100,000 small spacers a year are needed for the front axles of a toy vehicle. The datum is the step on the axle, where a 6.8 mm journal drops to a 5.5 mm seat with two raised lands 5.69 mm across. The spacer sits against that step, turns with the axle, and keeps it from sliding inward through its ABS bearing. The bearing's end face is 9.7 mm across with a 7.2 mm bore, and lies between 0 and 0.3 mm behind the step. A 36 mm wheel is pushed up against the spacer's other end, on a boss 8.2 mm across. It must clear fixed pegs that reach 3 mm outward from the step. Side loads in a turn stay under 1 N, and a child fits it by hand.

This ring has two jobs: a thrust face against the bearing and a distance for the wheel. HDPE slides well on ABS without grease and is soft enough to stretch over the axle's lands by hand.

The bore is 5.6 mm, so the 5.69 mm lands grip it while the rest of the seat slides in. At 9 mm the outside stays within the bearing's 9.7 mm face, yet covers a ring almost 0.9 mm wide round the 7.2 mm bore. It also backs the whole of the wheel's boss.

A length of 4.5 mm leaves 1.5 mm between the wheel and the pegs. The ring is the same from both ends, so it cannot be fitted the wrong way round. It is injection moulded, parted at mid length with half a degree of draft each way, and the bore is formed straight on one core pin.

CAD program (CadQuery, mm):

```python
"""Bush, its axis on z. Origin at mid length; the axle's step is at z = -2.25 and the wheel at z = 2.25."""

from math import radians, tan
import cadquery as cq

SHAFT_HOLE = 5.6
DRAFT = 0.5
BUSH_D = 9
BUSH_L = 4.5


def post(d, down, up, draft=DRAFT):
    """A round post that narrows both ways from z = 0; with a negative draft, a bore between two core pins."""
    slope = tan(radians(draft))
    return (
        cq.Workplane("XZ")
        .polyline([(0, -down), (d / 2 - down * slope, -down), (d / 2, 0), (d / 2 - up * slope, up), (0, up)])
        .close()
        .revolve(360, (0, 0, 0), (0, 1, 0))
    )


result = post(BUSH_D, BUSH_L / 2, BUSH_L / 2).faces(">Z").workplane(origin=(0, 0, 0)).hole(SHAFT_HOLE)
```
